Inside a breaker pole, ten steel plates split the arc, and an insulating side wall at each end of them must hold them at their spacing. The plates are 1.2 mm thick and stand 2.8 mm apart from face to like face; from the wall's lower front corner, the first begins 5 mm up, and their tabs, 10 mm wide, lie 4 to 14 mm back and stick out 1.4 mm, to be staked over outside. There is room for 22 mm from front to back, 44 mm in height and 1.5 mm in thickness, staked heads included. The arc of a 14 kA fault burns beside it, and 18,000 walls are needed a year.

The wall has to insulate beside an arc and still be thin enough for staking. Vulcanised fibre suits both: it chars rather than melts, and the gas that it gives off helps to cool the arc. A steel-rule die can't make the slots, 1.2 mm wide and 1.6 mm apart: its rules are about 0.7 mm thick, and leave no room to support them and push out the slugs. So I blank and pierce it from 1 mm strip with a hardened punch and die, which 18,000 a year pay for. That leaves 0.4 mm of each tab for the staked head, inside the 1.5 mm of room.

The sheet is 21.5 x 43.9 mm. Ten slots of 10 x 1.2 mm fit the tabs without play, so the plates can't tilt toward each other. Between slots, 1.6 mm of fibre remains, which is also the air gap between plates. The front edge keeps 4 mm beyond the slots and the rear 7.5. Above the last slot the sheet runs on for 12.5 mm and closes the chamber's side up to the cover.

The model, in build123d:

```python
"""Arc cheek."""

from build123d import *

PLAY = 0.2
BREAKER_FLOOR = 8
BREAKER_SEAM = 52
CHUTE_Y = (30, 53)
ARC_PLATE_T = 1.2
ARC_PLATE_Z = 13
ARC_PITCH = 2.8
ARC_COUNT = 10
CHEEK_T = 1
ARC_BARRIER_T = 1.5
ARC_TAB_W = 10
ARC_TAB_Y = 9
CHUTE_H = BREAKER_SEAM - BREAKER_FLOOR - PLAY / 2


def mid(size, centre=0):
    """The span of that size about a centre."""
    return centre - size / 2, centre + size / 2


def rect(u, v, r=0):
    with BuildSketch() as sketch:
        with Locations((sum(u) / 2, sum(v) / 2)):
            Rectangle(u[1] - u[0], v[1] - v[0])
        if r:
            fillet(sketch.vertices(), r)
    return sketch.sketch


def lay(solid, span, axis, mode):
    """Adds a feature that was grown from z = 0 to the piece in hand, from span[0] toward span[1] along the axis."""
    plane, sense = {"X": (Plane.YZ, 1), "Y": (Plane.XZ, -1), "Z": (Plane.XY, 1)}[axis]
    if (span[1] - span[0]) * sense < 0:
        solid = solid.mirror(Plane.XY)
    add(plane.offset(sense * span[0]).location * solid, mode=mode)


def pad(sketch, span, axis="Z", draft=0, mode=Mode.ADD):
    """Extrudes a sketch over a span; with draft it narrows from the span's start."""
    with BuildPart() as feature:
        extrude(sketch, abs(span[1] - span[0]), dir=(0, 0, 1))
    walls = feature.faces().filter_by(Plane.XY, reverse=True)
    lay(feature.solid().draft(walls, Plane.XY, draft) if draft else feature.part, span, axis, mode)


def cut(sketch, span, axis="Z", draft=0):
    pad(sketch, span, axis, draft, Mode.SUBTRACT)


with BuildPart() as cheek:
    pad(rect((0, CHUTE_Y[1] - CHUTE_Y[0] - ARC_BARRIER_T), (0, CHUTE_H)), mid(CHEEK_T))
    for k in range(ARC_COUNT):
        z = ARC_PLATE_Z - BREAKER_FLOOR + ARC_PITCH * k
        cut(rect(mid(ARC_TAB_W, ARC_TAB_Y), (z, z + ARC_PLATE_T)), mid(CHEEK_T))

result = cheek.part
```
